Sixteen barrels make up the tread of a robot's wheel, and this is one of them. It turns on a fixed 2 mm pin between two thrust faces 25.4 mm apart. Its axis crosses the wheel's radius at 40.1 mm, slanted 40 degrees from the axle, and the wheel should roll as nearly as possible on a 46 mm radius as one barrel hands over to the next, 22.5 degrees on.

The room around it is 12.8 mm across at the middle and 8.8 mm at the ends. An O-ring, 2 mm bore and 1 mm cord, must sit on the pin inside one end and drag, so that the barrel turns under a finger but not from the floor's pull. The floor can press with 74 N, up to 10 mm from the middle. Light weight matters, since 1,600 a year go into 50 robots.

The outline comes from the rolling circle. With a diameter of 11.8 mm the crown reaches 40.1 + 5.9 = 46 mm. It drops only 0.55 mm over the middle 19 mm, so the wheel's radius dips by just 0.17 mm at the hand-over. Beyond that the ends curve down to 7.8 mm to stay inside their room. The length of 25 mm leaves 0.2 mm of float at each end.

It is printed upright in black ABS, in batches. To save weight it is hollow, with a 1.1 mm wall and a 2.3 mm bore that touches the pin only in two journals, 1.5 mm long. With the load near one end, a journal sees about 72 / (2 × 1.5) = 24 MPa, acceptable for a brief push. The hollow's roof slopes at 45 degrees so that it prints without support, and its funnel-shaped floor guides the pin into the lower journal.

The O-ring's seat is 3.65 mm wide, which squeezes the cord by 17%.

The part in CadQuery (millimetres):

```python
"""Roller."""

import cadquery as cq

ROLLER_D, ROLLER_END_D, ROLLER_L = 11.8, 7.8, 25
CROWN_L, CROWN_DROP = 19, 0.55
ROLLER_BORE, ROLLER_WALL, ROLLER_JOURNAL_L = 2.3, 1.1, 1.5
DRAG_SEAT_D = 3.65
DRAG_SEAT_L = 1.2


def barrel(grow=0):
    """The roller's outer shape, on the z axis."""
    r, end_r, half = ROLLER_D / 2 + grow, ROLLER_END_D / 2 + grow, ROLLER_L / 2
    top, bottom = cq.Vector(end_r, 0, half), cq.Vector(end_r, 0, -half)
    crown = cq.Edge.makeThreePointArc(
        cq.Vector(r - CROWN_DROP, 0, -CROWN_L / 2),
        cq.Vector(r, 0, 0),
        cq.Vector(r - CROWN_DROP, 0, CROWN_L / 2),
    )
    upper = cq.Edge.makeTangentArc(crown.endPoint(), crown.tangentAt(1), top)
    lower = cq.Edge.makeTangentArc(crown.startPoint(), crown.tangentAt(0) * -1, bottom)
    ends = [
        cq.Edge.makeLine(top, cq.Vector(0, 0, half)),
        cq.Edge.makeLine(cq.Vector(0, 0, half), cq.Vector(0, 0, -half)),
        cq.Edge.makeLine(cq.Vector(0, 0, -half), bottom),
    ]
    profile = cq.Wire.assembleEdges([crown, upper, *ends, lower])
    return cq.Workplane("XZ").newObject([profile]).toPending().revolve(360, (0, 0, 0), (0, 1, 0))


half, bore_r = ROLLER_L / 2, ROLLER_BORE / 2
# Hollow between its two journals: the roof prints unsupported, and the floor guides the pin
floor, roof, reach = ROLLER_JOURNAL_L - half, half - DRAG_SEAT_L - ROLLER_JOURNAL_L, ROLLER_D / 2
hollow = (
    cq.Workplane("XZ")
    .polyline([
        (0, floor),
        (bore_r, floor),
        (bore_r + reach, floor + reach / 2),
        (bore_r + reach, roof - reach),
        (bore_r, roof),
        (0, roof),
    ])
    .close()
    .revolve(360, (0, 0, 0), (0, 1, 0))
    .intersect(barrel(-ROLLER_WALL))
)
roller = (
    barrel()
    .cut(hollow)
    # Bore, and the seat of the drag ring
    .faces(">Z")
    .workplane(origin=(0, 0, half))
    .cboreHole(ROLLER_BORE, DRAG_SEAT_D, DRAG_SEAT_L)
    .faces(">Z")
    .edges(cq.selectors.RadiusNthSelector(0))
    .chamfer(0.2)
)

result = roller
```
